Close the upper end of a drone camera's case. Positions are (x, y) in mm from the middle of the case, seen from above.

- The case is a tube of 100 x 108 mm with 7 mm outer corners and a 1.2 mm wall.
- Four rods with M3 threads stand inside at (±41.5, ±45). They end 1.9 mm below the case's rim.
- The gimbal's yoke passes close above: keep the cover low over the rim, with its screw heads flush.
- Cooling air, 1.5 l/s, leaves a fin stack through a foam frame that presses on the underside. The frame's opening is 11.4 mm in x by 57 mm in y, centred at (-25.2, 3).
- Two M8 panel sockets stand at (-8, 12) and (-29, -36).
- A 44 x 22 mm converter is glued underneath at (10, 33).
- It must locate itself on the case. 150 a year.

The rods stop 1.9 mm below the rim, and I use that. A 2.5 mm plate of the case's outline lies on the rim, and a 1.5 mm step below it drops inside. That leaves 0.4 mm over the rods, so the four countersunk screws pull the lid down on the case and not on the rods. The step is 97 x 105 mm, 0.3 mm clear all round, and centres the lid.

It is milled from 6061: the step from the inside, then the face and the screw seats from the outside. Only 2.5 mm stands above the rim, with the heads flush.

The air leaves by two slots of 56 x 4.6 mm, within the foam frame. Their 506 mm² pass 1.5 l/s at 3 m/s. Two 8.2 mm holes take the sockets. The underside stays flat where the converter is glued.

The model, in CadQuery:

```python
"""Camera top. Drawn outside down; fitted turned over about y."""

import cadquery as cq

CAMERA_W = 100
CAMERA_D = 108
CAMERA_R = 7
CAMERA_WALL = 1.2
END_T = 4
END_RIM = 2.5
RODS = [(x, y) for x in (-41.5, 41.5) for y in (-45, 45)]
JACK_AT = (-8, 12)
SIGNAL_AT = (-29, -36)
COOLER_Y = 3
FINS_X = (-32.4, -18)
BLOWER = (60, 10)
CLEAR = {2: 2.4, 2.5: 2.9, 3: 3.4, 4: 4.5}


def block(x, y, z, r):
    return (
        cq.Workplane("XY", origin=(0, 0, z[0]))
        .rect(x, y)
        .extrude(z[1] - z[0])
        .edges("|Z")
        .fillet(r)
    )


def camera_end(m=3):
    """An end plate with a step that centres the sleeve."""
    step = 2 * CAMERA_WALL + 0.6
    return (
        block(CAMERA_W, CAMERA_D, (0, END_RIM), CAMERA_R)
        .union(block(CAMERA_W - step, CAMERA_D - step, (END_RIM, END_T), CAMERA_R - CAMERA_WALL))
        .faces("<Z")
        .workplane(origin=(0, 0, 0))
        .pushPoints(RODS)
        .cskHole(CLEAR[m], 2 * 1.12 * m, 90)  # countersunk screws (ISO 10642)
    )


def flip(points):
    return [(-x, y) for x, y in points]


outlet = (  # the air's outlet
    cq.Workplane("XY")
    .pushPoints(flip([(sum(FINS_X) / 2 + x, COOLER_Y) for x in (-3.1, 3.1)]))
    .slot2D(BLOWER[0] - 4, 4.6, 90)
    .extrude(END_T)
)
sockets = cq.Workplane("XY").pushPoints(flip([JACK_AT, SIGNAL_AT])).circle(8.2 / 2).extrude(END_T)

result = camera_end().cut(outlet).cut(sockets)
```
